Crews climb onto the back of a tunnel drilling rig to reach its hatches. They need one foothold under the rear bumper.

The bumper is a steel plate 19 mm thick, and its lower edge is 775 mm above the ground. From that edge a belly plate runs forward under the rig, and falls 39 mm in every 100 mm. The foothold should be 600 to 700 mm above the ground and take a muddy boot 120 mm wide and 100 mm high. Allow for 1,500 N from a person with tools, spread over 100 mm of sole. Mud must not collect on it. We need 60 a year.

A round bar sheds mud and needs no separate tread, so the step is one length of 15.9 mm S235 rod, bent to a U on the tube bender. Its two ends are welded under the bumper; at 15.9 mm the rod fits within the 19 mm plate.

The legs are 250 mm apart on centre, which leaves 234 mm for the boot. The U hangs 165 mm down, so the tread is about 610 mm above the ground with 157 mm of opening over it.

The falling belly plate sets the length of the legs. With legs of 125 mm, a boot 100 mm high would stop under it about 55 mm past the bar's middle, and the ball of the foot is about 100 mm behind the toecap. With 165 mm the boot goes in about 155 mm, so the ball of the foot rests on the bar.

Taken as a beam with free ends, the tread sees 750 N × (125 − 25) mm = 75 Nm. A modulus of 393 mm³ gives 191 MPa, below the 235 MPa yield, and the stiff corners lower it further. Both bends have a 40 mm centre-line radius, 2.5 times the rod.

The model, in build123d:

```python
"""Rear step, in the xy plane: y runs down from the bumper's lower edge."""

import functools
import math
from typing import NamedTuple
from build123d import *

Z = Vector(0, 0, 1)
S235 = "mild steel S235"
GREY = "#454a57 paint"


class Nose(NamedTuple):
    """A circle that an outline wraps round."""

    x: float
    y: float
    r: float


def edges_round(points, closed=True):
    """Lines and arcs through corners (x, y), rounded corners (x, y, r) and noses."""
    spots, count, circles = [Vector(p[0], p[1]) for p in points], len(points), []
    sense = 1 + 1e6 * sum(spots[k - 1].cross(spots[k]).Z for k in range(count))
    for k, point in enumerate(points):
        before, after = (spots[k] - spots[k - 1]).normalized(), (spots[(k + 1) % count] - spots[k]).normalized()
        if isinstance(point, Nose) or len(point) == 2:
            circles.append((spots[k], math.copysign(point[2], sense) if len(point) > 2 else 0))
        else:
            circles.append((spots[k] + (after - before).normalized() * point[2] / math.sqrt((1 + before.dot(after)) / 2), math.copysign(point[2], before.cross(after).Z)))
    runs = []
    for (a, ra), (b, rb) in zip(circles, circles[1:] + circles[:closed]):
        heading = math.atan2((b - a).Y, (b - a).X) - math.asin((rb - ra) / (b - a).length)
        right = Vector(math.sin(heading), -math.cos(heading))
        runs.append((a + right * ra, b + right * rb, Z.cross(right)))
    edges = []
    for k, (start, end, way) in enumerate(runs):
        edges += [Edge.make_line(start, end)] if (end - start).length > 1e-4 else []
        if circles[(k + 1) % count][1]:
            edges.append(Edge.make_tangent_arc(end, way, runs[(k + 1) % len(runs)][0]))
    return edges


def bent_tube(diameter, wall, path):
    """Tube (or rod, with no wall) bent in the xy plane through corners (x, y, centre-line radius)."""
    line = Wire(edges_round(path, closed=False))
    with BuildPart() as piece:
        with BuildSketch(Plane(line @ 0, z_dir=line % 0)):
            Circle(diameter / 2)
            if wall:
                Circle(diameter / 2 - wall, mode=Mode.SUBTRACT)
        sweep(path=line)
    return piece.part


def listed(name, function, entry):
    make = functools.cache(function)
    make.title, make.entry = name, entry
    return make


def title_of(function):
    return function.__name__[5:].replace("_", " ").capitalize()


def made(material, finish, **more):
    """Marks a piece that the shop makes."""
    return lambda function: listed(title_of(function), function, {"folder": function.__name__[5:], "material": material, "finish": finish, **more})


STEP = [(-125, 0), (-125, 165, 40), (125, 165, 40), (125, 0)]  # deep enough for a boot to reach in under the belly plate


@made(S235, GREY)
def make_rear_step():
    return bent_tube(15.875, 0, STEP)


result = make_rear_step()
```
